- This is the fixed outer burr of a hand spice mill. Heights count up from the lower end of the body that holds it.
- Body: 30 mm bore from below, a shoulder at z = 10, a 28 mm throat above it. Three keys, 2.2 mm wide, reach in to radius 12 and end at z = 10.2. Nothing may rise above z = 12.2.
- A retaining ring holds the burr up, its top at z = 2.34. While being fitted it is squeezed to a 25.6 mm bore and must pass whatever lies below z = 2.5.
- Inside turns a cone, clockwise seen from above, half-angle 20°, 22 mm across its base, with 30 fine teeth and five flutes. Its base is at z = -1 at the finest setting and 2.2 mm lower at the coarsest.
- Wanted: 0.1 mm between crests at the finest outlet; 6 mm peppercorns enter past a 9.2 mm hub above.
- Torque 0.6 N m; oily spice; daily use for years.
- 100,000 a year.

Hard teeth on a taper, in this number, suit metal injection moulding in 420 stainless steel, hardened to 52 HRC. The bore is narrowest at z = 4.5, so the mould parts there and each row of teeth draws out of its own end.

Above that throat, 12 coarse teeth open to a 21.6 mm mouth, leaving 6.2 mm beside the hub for whole corns. Below it, 36 fine teeth widen from radius 9.5 to 10.74. This taper is slower than the cone's, so at the finest setting the gap closes from 0.5 mm at the throat to 0.1 mm at the outlet.

Three notches, 2.6 mm wide, take the keys with play, so the ring can be turned until they drop in. The outside is ground to 29.94 mm after hardening, a slip fit. Below z = 2.5 it steps in to a 25 mm sleeve, which the squeezed retaining ring clears; 1.6 mm of wall is left at the outlet.

The model, in CadQuery:

```python
"""Ring burr."""

from math import copysign, cos, radians, sin, tan
import cadquery as cq

ARMS = 3
ARM_T = 2.2
GROOVE_W = 0.8
GROOVE_Z = 1.7
RING_D, RING_H, RING_PLAY = 30, 10, 0.06  # the ring slips in and turns until its notches find the keys
SLEEVE_R, SLEEVE_H = 12.5, GROOVE_Z + GROOVE_W  # the retaining ring, squeezed into the bore, passes over this sleeve
CROWN_R, CROWN_H, KEY_R, KEY_PLAY = 13.8, 2, 12, 0.4
RING_THROAT_R, RING_THROAT_Z, RING_MOUTH_R = 9.5, 4.5, 10.8
RING_FINE, RING_COARSE, COARSE_TURN = 36, 12, 3
CONE_R = 11
CONE_ANGLE = 20
FINE_DEPTHS = (0.15, 0.7)
COARSE_DEPTHS = (1, 1.7)
CONE_PROUD, FINE_GAP = 1, 0.1  # at the finest setting the cone stands this far out of the ring, and this far from its teeth


def polar(r, angle):
    return r * cos(radians(angle)), r * sin(radians(angle))


def saw(crest, depth, teeth, turn=0):
    """Corners of a ring of saw teeth. Steep flanks face clockwise on a cone (depth > 0), the other way in a ring."""
    step = copysign(360 / teeth, depth)
    corners = [p for k in range(teeth) for p in (polar(crest - depth, turn + (k - 0.2) * step), polar(crest, turn + k * step))]
    return corners if depth > 0 else corners[::-1]


outlet_r = CONE_R - CONE_PROUD * tan(radians(CONE_ANGLE)) + FINE_GAP
r = (RING_D - RING_PLAY) / 2
ring = (
    cq.Workplane("XZ")
    .polyline([(0, 0), (SLEEVE_R, 0), (SLEEVE_R + 0.1, SLEEVE_H), (r, SLEEVE_H), (r, RING_H - 0.4), (r - 0.4, RING_H),
               (CROWN_R, RING_H), (CROWN_R, RING_H + CROWN_H), (0, RING_H + CROWN_H)])
    .close()
    .revolve(360, (0, 0), (0, 1))
)

fine = zip((0, RING_THROAT_Z), (outlet_r, RING_THROAT_R), FINE_DEPTHS)
coarse = zip((RING_THROAT_Z, RING_H + CROWN_H), (RING_THROAT_R + 0.1, RING_MOUTH_R), COARSE_DEPTHS)
for row, teeth, turn in (fine, RING_FINE, 0), (coarse, RING_COARSE, COARSE_TURN):
    (z0, crest0, depth0), (z1, crest1, depth1) = row
    bore = (
        cq.Workplane("XY", origin=(0, 0, z0))
        .polyline(saw(crest0, -depth0, teeth, turn))
        .close()
        .workplane(offset=z1 - z0)
        .polyline(saw(crest1, -depth1, teeth, turn))
        .close()
        .loft(ruled=True)
    )
    ring = ring.cut(bore)

# notches for the body's keys
notches = (
    cq.Workplane("XY", origin=(0, 0, RING_H))
    .polarArray(KEY_R, 0, 360, ARMS)
    .rect(6, ARM_T + KEY_PLAY)
    .extrude(CROWN_H)
)
ring = ring.cut(notches)

result = ring
```
